The back of a welding robot's base has a 170 × 102 mm opening with 26 mm corner radii, and this part closes it and carries the electrical connections. The base's face round the opening is 120 high, narrows from 190 to 186 wide at the top, where its corners are rounded to 9 mm, and has four M6 threads on 168 × 100. Measured from the middle of the face, two connector housings sit on the centreline: one 96 × 29.5 at 20 below, with screws on 86 × 17.5 and a back of 68 × 17; one 81 × 29.5 at 16 above, with screws on 71 × 17.5 and a back of 53 × 17. Their screws are M3. Two inside brackets for a circuit board and backup cells take M4 screws 63 to each side, 25 above and below. An M5 earth screw sits 44 below the middle. The workshop is dusty. 400 are needed a year.

Everything here lies in one plane, so I cut the part by laser from 3 mm S235 sheet with no bends. At 185 × 117 mm it covers the opening and stays inside the base's face. Each connector gets a window 22 high, 75 or 60 long, which leaves 3.5 mm at each end of its back and 2.5 mm above and below.

The M3 connector screws are tapped straight into the sheet: 3 mm gives six threads of 0.5 pitch, so no loose nuts are needed behind. The M6, M4 and M5 screws pass through clearance holes of 6.6, 4.5 and 5.5. Because the brackets hang on the panel and not on the base, board and cells come out with it when its four corner screws are undone. It is tumbled and powder-coated, with the metal left bare round the earth screw for contact.

CAD program (CadQuery, mm):

```python
"""Rear panel."""

import cadquery as cq

CLEARANCE = {4: 4.5, 5: 5.5, 6: 6.6}

BOX_WIDTH = 190
BOX_HEIGHT = 120
PANEL_T = 3
SOCKET_Z, SOCKET_LENGTH = (40, 76), (96, 81)  # 16A and 10A bulkhead housings: motors, encoders
PANEL_SCREWS = (168, 100)
BRACKET_SCREW_Y = 63
EARTH_SCREW = (0, -44)  # the panel is bare round it

panel = (
    cq.Workplane("XY")
    .box(BOX_WIDTH - 5, BOX_HEIGHT - 3, PANEL_T, centered=(True, True, False))
    .edges("|Z")
    .fillet(8)
)

# Clearance holes for the panel, bracket and earth screws
panel = (
    panel.faces(">Z")
    .workplane(origin=(0, 0, PANEL_T))
    .rarray(*PANEL_SCREWS, 2, 2)
    .hole(CLEARANCE[6])
    .rarray(2 * BRACKET_SCREW_Y, 50, 2, 2)
    .hole(CLEARANCE[4])
    .pushPoints([EARTH_SCREW])
    .hole(CLEARANCE[5])
)

# Socket windows, each with four M3 tapped holes
for z, n in zip(SOCKET_Z, SOCKET_LENGTH):
    y = z - BOX_HEIGHT / 2
    window = (
        cq.Workplane("XY", origin=(0, y, 0))
        .box(n - 21, 22, PANEL_T, centered=(True, True, False))
        .edges("|Z")
        .fillet(2)
    )
    threads = (
        cq.Workplane("XY", origin=(0, y, 0))
        .rarray(n - 10, 17.5, 2, 2)
        .circle(3 / 2)
        .extrude(PANEL_T)
    )
    panel = panel.cut(window).cut(threads)

result = panel
```
